A rubber track is tensioned by pushing its idler forward on a fork. I need the sliding member that carries the fork.

It runs in a fixed rectangular guide, 206 mm long, with a bore of nominally 41 × 51 mm, the larger size upright. In the working position the fork's base stands 50 mm in front of the guide's mouth. From there it must go back 50 mm, to free the track, and forward 27 mm for stretch. An M16 screw enters the guide from the rear and presses on an 8 mm thick plug that closes the member's rear end.

The idler's axle is 91 mm in front of the fork's base. The track pushes it back with up to 4.5 kN, down with up to 1.6 kN, and sideways with about 850 N. Mud gets in, and the member may stand still for months before it has to move again. 400 a year.

Cold-drawn telescoping tube fits this with no machining but a weld bevel: 40 × 50 mm outside with a 3 mm wall, in S235. It has about 1 mm of play in the bore, enough to keep moving with some dirt and grease around it.

The worst bending comes with the fork fully forward, when the axle is 168 mm beyond the guide's mouth. 850 N there make 143 N m, or 25 MPa across the tube's narrow way. The downward pull adds up to 41 MPa, and the push back only 9 MPa.

Length is a balance. Sawn to 176 mm, the tube and its plug reach 184 mm behind the fork's base. Fully forward, 99 mm of the tube still lie in the guide (the plug is smaller and doesn't guide), so the play lets the fork tilt only about 0.6 degrees. Fully back, 22 mm remain behind the plug for the screw's tip. Both ends are sawn square for welding, the front one is then bevelled, and the running length stays free of paint and is greased.

The full way back needs a weld that doesn't stand out from the tube, as the bore clears it by only about 0.5 mm a side. A 3 mm fillet round a plain square end would meet the guide's mouth, and the fork would go back about 47 mm instead of 50. The front end therefore has a 2 mm bevel all round its outside, which leaves 1 mm of the wall to stand on the fork's base. The weld fills the bevel and is ground flush with the tube, right into the corner, so that the base can reach the mouth. A short piece of guide tube, slid up to the base, shows whether it is flush.

The weld is then about 2 mm thick, much like the 2.1 mm throat of that fillet. With the axle 91 mm away, the sideways load makes 19 MPa in it, the downward pull 31 MPa and the push back 14 MPa. Together that is 64 MPa, less than the 75 MPa in the tube at the guide's mouth.

The model, in FreeCAD:

```python
"""Slide tube, drawn standing on its rear end: z runs forward from the plug to the fork's base, and y is upright in the machine."""

import FreeCAD as App
import Part
from FreeCAD import Vector

TENSION_BACK = 50  # the idler comes back so far to take the track off
GUIDE_X1 = 986
SLIDE_W, SLIDE_H, SLIDE_WALL, SLIDE_R = 40, 50, 3, 5
TENSION_X = 722
TENSION_L = 130
PLUG_T = 8
WELD_BEVEL = 2  # takes the weld to the fork's base, which is ground flush to enter the guide
SLIDE_X0, FORK_X = TENSION_X + TENSION_L, GUIDE_X1 + TENSION_BACK
width = SLIDE_W
height = SLIDE_H
wall = SLIDE_WALL
radius = SLIDE_R
length = FORK_X - SLIDE_X0 - PLUG_T


def rounded_bar(w, h, r):
    bar = Part.makeBox(w, h, length, Vector(-w / 2, -h / 2, 0))
    corners = [e for e in bar.Edges if abs(e.CenterOfMass.z - length / 2) < 0.01]
    return bar.makeFillet(r, corners)


tube = rounded_bar(width, height, radius)
front_edges = [e for e in tube.Edges if e.CenterOfMass.z > length - 0.01]
tube = tube.makeChamfer(WELD_BEVEL, front_edges)
tube = tube.cut(rounded_bar(width - 2 * wall, height - 2 * wall, radius - wall))

result = tube
Part.show(result)
```
